A drone's closed nose breathes through two 8 mm holes, 10 mm apart between centres, on a flat of each side of its ASA cover, with a water-repellent membrane stuck behind them. This part lies over the holes on the outside and must shield the membrane from direct jets, grit and fingers when the drone is hosed down, while air still passes as the inside warms and cools. It sits in full sun and pesticide mist, carries no load but wind and handling, must not come loose in flight, and 60,000 are needed a year.

Only slow breathing air passes here, so a small slotted plate will do. I mould it in ASA like the cover, because it stands the sun and the two can be welded together, with no screws to work loose.

The plate is 19 x 34 mm and 2 mm thick, which leaves a broad rim round the holes for the weld. Its edges slope by 5°, so it leaves the mould easily and offers no sharp step.

Two slots, 12 x 1.6 mm, cross it, one beyond each hole, and are too narrow for a finger. Between them the plate is closed: a row of such slots every 4 mm would open about 40 of the holes' 100 mm² to a jet aimed square at it, and to grit finer than 1.6 mm. Instead the back is sunk by 0.8 mm over 12 x 25.6 mm, from the outer edge of one slot to that of the other, and air turns under the plate to reach the holes. No straight line leads from a slot to the membrane: through the 1.2 mm of plate left there, a slanting one gets at most 0.8 x 1.6 / 1.2 = 1.1 mm past the slot's edge before it meets the cover's skin, and the holes begin 2.2 mm from that edge. The air's narrowest way is 2 x 12 x 0.8 = 19 mm², where even a litre a minute moves at only 0.9 m/s. The mould opens straight, with no slides.

The part in build123d (millimetres):

```python
"""Vent grille."""

from build123d import *

def outline(points, r=0):
    """A polygon with rounded corners; a third number on a point is its own radius."""
    turn = sum(a[0] * b[1] - b[0] * a[1] for a, b in zip(points, [*points[1:], points[0]]))
    with BuildSketch() as sketch:
        Polygon(*[p[:2] for p in (points if turn > 0 else points[::-1])], align=None)
        for p in points:
            if radius := p[2] if len(p) > 2 else r:
                fillet(sketch.vertices().sort_by_distance((*p[:2], 0))[0], radius)
    return sketch.sketch


def rect(x0, x1, y0, y1, r=0):
    return outline([(x0, y0), (x1, y0), (x1, y1), (x0, y1)], r)


def plate(length, width, r=0, at=(0, 0)):
    return rect(at[0] - length / 2, at[0] + length / 2, at[1] - width / 2, at[1] + width / 2, r)


def pad(sketches, z0, z1, draft=0, on=Plane.XY, mode=Mode.ADD):
    """Extrudes a sketch, or several, from height z0 to z1 over a plane; with draft it narrows toward z1."""
    solids = []
    for sketch in sketches if isinstance(sketches, list) else [sketches]:
        solid = extrude(sketch, z1 - z0, dir=(0, 0, 1), mode=Mode.PRIVATE).solid()
        if draft:
            sides = [face for face in solid.faces() if abs(face.normal_at().Z) < 0.5]
            solid = solid.draft(sides, Plane.XY, draft if z1 > z0 else -draft)
        solids.append(solid.moved(on.offset(z0).location))
    return add(solids, mode=mode)


def pocket(sketches, z0, z1, draft=0, on=Plane.XY):
    pad(sketches, z0, z1, draft, on, Mode.SUBTRACT)


with BuildPart() as part:
    pad(plate(19, 34, 4, (0, -3)), 0, 2, 5)
    pocket([plate(12, 1.6, 0, (0, y)) for y in (-15, 9)], 0, 2)  # beyond the cover's holes
    pocket(plate(12, 25.6, 0, (0, -3)), 0, 0.8)  # air turns under the plate to reach the holes

result = part.part
```
